The rear half of a delivery robot's lower body needs a cover that a technician can slide off backward, following a contour 660 mm wide and 355 mm from the side's middle to the back, with 90 mm corners. Heights are from its lower edge, which stands 1 mm above a rubber bumper strip: the next cover begins at 187 mm, a charging block's nose, 90 × 42 mm, comes through the middle of the back at 45, and on each side one 4.2 mm screw enters a fixed block 14 mm behind the side's middle at 178. ABS blocks are cemented to it inside and out, a front half meets it at the sides' middle, warm air from the electronics must leave through the back without letting a finger in, and 100 are needed a year.

The contour is the same at every height, so no forming tool is needed. I cut a flat blank of 3 mm white ABS on a CNC router, about 1,287 × 185.5 mm, and bend its two corners hot over a form. A laser would melt the edges and drive poisonous fumes out of ABS, hydrogen cyanide among them; a 4 mm cutter gets into every slot and corner. ABS takes the cemented blocks, and sheet coloured right through needs no paint.

The height leaves a 1.5 mm seam under the next cover, and the front edges stop 0.75 mm short of the middle for a like seam between the halves.

The opening for the charging block is 91 × 43 mm, half a millimetre clear all round. Above it are nineteen upright slots, 44 × 5 mm at 12 mm pitch. They give about 4,080 mm² for the air, and 5 mm keeps fingers out. They lie from 117 to 161 mm up, well above the charging opening, so a broad band of sheet remains between. The two side holes are 5.5 mm for 4.2 mm screws, which takes up the scatter of hot bending.

The part in build123d (millimetres):

```python
"""Rear shell."""

from build123d import *

BODY_W, BODY_R = 660, 90
BODY_L = 710
SEAM = 1.5
SKIN_T = 3  # hot-bent ABS
BASE_Z, BASE_T = 199.5, 2.5
DECK_Z = 394
BASE_TOP = BASE_Z + BASE_T
CLEAR = {3: 3.4, 4: 4.5, 5: 5.5, 6: 6.6, 8: 9}


def outline(off):
    """Width, length and corner radius of the body's plan, grown by off."""
    return (BODY_W + 2 * off, BODY_L + 2 * off, BODY_R + off)


EDGE_Z = 200
EDGE_H = 14
EDGE_TOP = EDGE_Z + EDGE_H / 2
SHELL_Z = EDGE_TOP + 1
DOCK_W = 96
DOCK_H = 73
DOCK_NOSE = 44
CLEAT_H = 16
SEAM_SCREWS, SEAM_SCREW_Z = (-14, 14), DECK_Z - CLEAT_H / 2
LOWER_CONE_Z = 395
DOWN = (0, 0, -1)
RIGHT = (1, 0, 0)
ON = (Align.CENTER, Align.CENTER, Align.MIN)
CUT = Mode.SUBTRACT


def facing(spot, way):
    return Plane(tuple(spot), z_dir=way).location


def drill(spots, d, depth, way=DOWN):
    with Locations(*[facing(spot, way) for spot in spots]):
        Cylinder(d / 2, depth, align=ON, mode=CUT)


def skin_section():
    with BuildSketch() as section:
        RectangleRounded(*outline(0))
        RectangleRounded(*outline(-SKIN_T), mode=CUT)
    return section.sketch


SHELL_H = LOWER_CONE_Z - SEAM - SHELL_Z


def make_front_shell():
    with BuildPart() as part:
        extrude(skin_section(), SHELL_H)
        split(bisect_by=Plane.XZ.offset(SEAM / 2))
        drill([(-BODY_W / 2, SEAM_SCREWS[0], SEAM_SCREW_Z - SHELL_Z)], CLEAR[4] + 1, BODY_W, RIGHT)
    return part.part


with BuildPart() as part:
    add(make_front_shell(), rotation=(0, 0, 180))
    with BuildSketch(Plane.XZ):
        with Locations((0, BASE_TOP + DOCK_H - DOCK_NOSE / 2 - SHELL_Z)):
            RectangleRounded(DOCK_W - 5, DOCK_NOSE - 1, 4.5)
        with Locations((0, 139)), GridLocations(12, 1, 19, 1):
            SlotOverall(44, 5, rotation=90)
    extrude(amount=-BODY_L, mode=CUT)

result = part.part
```
